- A fixed axle in a wall-climbing robot. Two foam sealing rollers turn on it at about 8 rpm, on acetal hubs that will be bored to suit.
- Each end receives a shrunk-in stub that carries a track pulley. The stubs' flanges seat 158.4 mm either side of the middle, and their plugs are 36 long and turned to suit.
- Bending: belt and chain pull the stubs the same way, and put up to 115 N m into the axle over its whole length.
- A seal lip bites only 2 mm into each roller, so the axle may bow no more than 0.5 mm within its own length.
- Dust reaches the running surface.
- 20 a year; mass matters.

Stiffness sizes this tube; strength does not. With 45 mm outside and a 2 mm wall, its second moment is 62,600 mm⁴. Under 115 N m it bows 115,000 x 317² / (8 x 69,000 x 62,600) = 0.33 mm. A 38 mm tube with the same wall would bow 0.57 and miss the limit. Stress is mild: about 48 MPa where the ends are bored out.

I take drawn 6061-T6 tube and face it to 316.8 mm. Each end is bored to 41.6 mm for 37 mm, which trues the seat for the shrink fit and leaves 1 mm behind the plug. A 0.4 mm lead-in guides the stub. The outside stays as drawn, without grooves or shoulders, so the hubs slide on from either end. It is hard anodised, because dusty acetal would wear bare aluminium.

The part in build123d (millimetres):

```python
"""Axle. Fixed tube on which the rollers turn. z = 0 is one end; the middle lies at z = 158.4.
Together with its stubs, between their outer supports, belts, chain and vacuum bow it by 0.85 mm in a climb and 1.15 mm in a turn;
only about 0.33 mm of that arises within the tube's own length."""

from build123d import *

TRACK_IN = 162
LEAD_IN = 0.4
AXLE_D, AXLE_WALL, AXLE_SEAT = 45, 2, 41.6
STUB_FLANGE = 3
STUB_PLUG_L = 36
HUB_PLAY = 0.6
AXLE_END = TRACK_IN - HUB_PLAY - STUB_FLANGE
UP = (Align.CENTER, Align.CENTER, Align.MIN)
CUT = Mode.SUBTRACT
Z = Vector(0, 0, 1)


def boss(d, length, at=(0, 0, 0), along=Z, mode=Mode.ADD):
    with Locations(Plane(origin=at, z_dir=along)):
        Cylinder(d / 2, length, align=UP, mode=mode)


def bore(d, depth, at=(0, 0, 0), along=Z):
    boss(d, depth, at, along, CUT)


def ring(outside, inside, length):
    with BuildPart() as part:
        with BuildSketch():
            Circle(outside / 2)
            Circle(inside / 2, mode=CUT)
        extrude(amount=length)
    return part.part


outside = AXLE_D
inside = AXLE_D - 2 * AXLE_WALL
length = 2 * AXLE_END
seat = AXLE_SEAT
depth = STUB_PLUG_L + 1

with BuildPart() as part:
    add(ring(outside, inside, length))
    for z, way in ((0, Z), (length, -Z)):
        bore(seat, depth, (0, 0, z), way)
        with Locations(Plane(origin=(0, 0, z), z_dir=way)):
            Cone(seat / 2 + LEAD_IN, seat / 2, LEAD_IN, align=UP, mode=CUT)

result = part.part
```
